The first wheel after a servo's motor runs at about 3,800 rpm and carries 0.018 N m at stall. Its driver is a 10-tooth pinion, module 0.3, shift +0.35, exactly 9.3 mm from its axis, and the ratio is 5.2; with the wheel's upper face as z 0, the pinion's teeth run from z -1.65 to 0.15, a fixed deck lies at z -1.35, other gears turn from z 0.45 up, and a fixed post stands 8.25 from the axis. A 12-tooth steel pinion on the same axis enters from above with its teeth turned down to 3.93 mm and takes the torque onward; 50,000 wheels a year.

The ratio asks for 52 teeth. Two unshifted gears of 10 and 52 teeth at module 0.3 stand 9.3 apart; since the pinion is shifted by +0.35, the wheel gets -0.35 to keep that distance. The shift also holds it to 15.96 mm across, so it clears the post by 0.27.

The load is small: 18 / 7.8 = 2.3 N on the teeth. A disc only 1.0 thick sees 2.3 / (1.0 × 0.3 × 0.3) = 26 MPa in brass, and it leaves 0.35 over the deck and 0.45 under the next gear.

Twelve keyways, broached round a 3.5 bore out to 3.9, take the steel pinion's stubs with a light press. The blank is turned, reamed and parted off in one holding, so the faces are square to the bore, and the teeth are hobbed from that bore.

CAD program (CadQuery, mm):

```python
"""Wheel A."""

import math
import cadquery as cq

EDGE = 0.15
WHEEL_A = (0.3, 52, -0.35, 0.04)
SMALL_PINION, WHEEL_B = (0.3, 12, 0.35, 0.03), (0.3, 48, 0, 0.03)
PRESSURE_ANGLE, ADDENDUM, DEDENDUM = 20, 0.95, 1.25  # degrees; modules
GAP = 0.05
SMALL_HUB = (3.5, 3.9)
WHEEL_A_T = 1.0


def polar(radius, degrees):
    return radius * math.cos(math.radians(degrees)), radius * math.sin(math.radians(degrees))


def tip_diameter(gear):
    module, teeth, shift, _ = gear
    return module * (teeth + 2 * (ADDENDUM + shift))


def half_tooth(gear, r):
    """Half the angle that a tooth takes up at that radius."""
    module, teeth, shift, thinning = gear
    alpha, pitch_r = math.radians(PRESSURE_ANGLE), module * teeth / 2
    thickness = module * (math.pi / 2 + 2 * shift * math.tan(alpha)) - thinning
    roll = math.acos(min(pitch_r * math.cos(alpha) / r, 1))
    return math.degrees(thickness / (2 * pitch_r) + math.tan(alpha) - alpha - math.tan(roll) + roll)


def toothed(gear):
    """An involute gear's outline with round roots, and a tooth on +x."""
    module, teeth, shift, _ = gear
    pitch_r, tip_r, step = module * teeth / 2, tip_diameter(gear) / 2, 360 / teeth
    foot_r, root_r = pitch_r + module * (shift - 1), pitch_r + module * (shift - DEDENDUM)
    radii = [foot_r + (tip_r - foot_r) * share for share in (0, 0.15, 0.4, 0.7, 1)]
    foot = half_tooth(gear, foot_r)
    outline = cq.Workplane("XY").moveTo(*polar(foot_r, -foot))
    for k in range(teeth):
        middle = k * step
        rising, falling = ([polar(r, middle + side * half_tooth(gear, r)) for r in radii] for side in (-1, 1))
        outline = (
            outline.spline(rising[1:], includeCurrent=True)
            .threePointArc(polar(tip_r, middle), falling[-1])
            .spline(falling[-2::-1], includeCurrent=True)
            .threePointArc(polar(root_r, middle + step / 2), polar(foot_r, middle + step - foot))
        )
    return outline.close()


def pinion_turn(pinion, wheel):
    """The turn that puts a pinion in mesh with a wheel of that kind which lies on its +x side."""
    return 0 if wheel[1] % 2 else 180 / pinion[1]


A_TURN = pinion_turn(SMALL_PINION, WHEEL_B)


def keyways(pinion, hub, turn):
    """The corners of the broach that cuts a keyway for each stub tooth into a wheel's bore."""
    inner_r, outer_r = hub[0] / 2 - GAP, hub[1] / 2
    tooth = [(inner_r, -1), ((inner_r + outer_r) / 2, -1), (outer_r, -1), (outer_r, 0), (outer_r, 1), ((inner_r + outer_r) / 2, 1), (inner_r, 1)]
    return [polar(r, turn + 360 * k / pinion[1] + side * half_tooth(pinion, r)) for k in range(pinion[1]) for r, side in tooth]


A_KEYWAYS = keyways(SMALL_PINION, SMALL_HUB, A_TURN)

# the pinion enters at z = 0, where the bore is chamfered
blank = (
    toothed(WHEEL_A)
    .moveTo(0, 0)
    .circle(SMALL_HUB[0] / 2)
    .extrude(-WHEEL_A_T)
    .edges(cq.selectors.NearestToPointSelector((0, 0, 0)))
    .chamfer(EDGE)
)
broach = cq.Workplane("XY").polyline(A_KEYWAYS).close().extrude(-WHEEL_A_T)

result = blank.cut(broach)
```
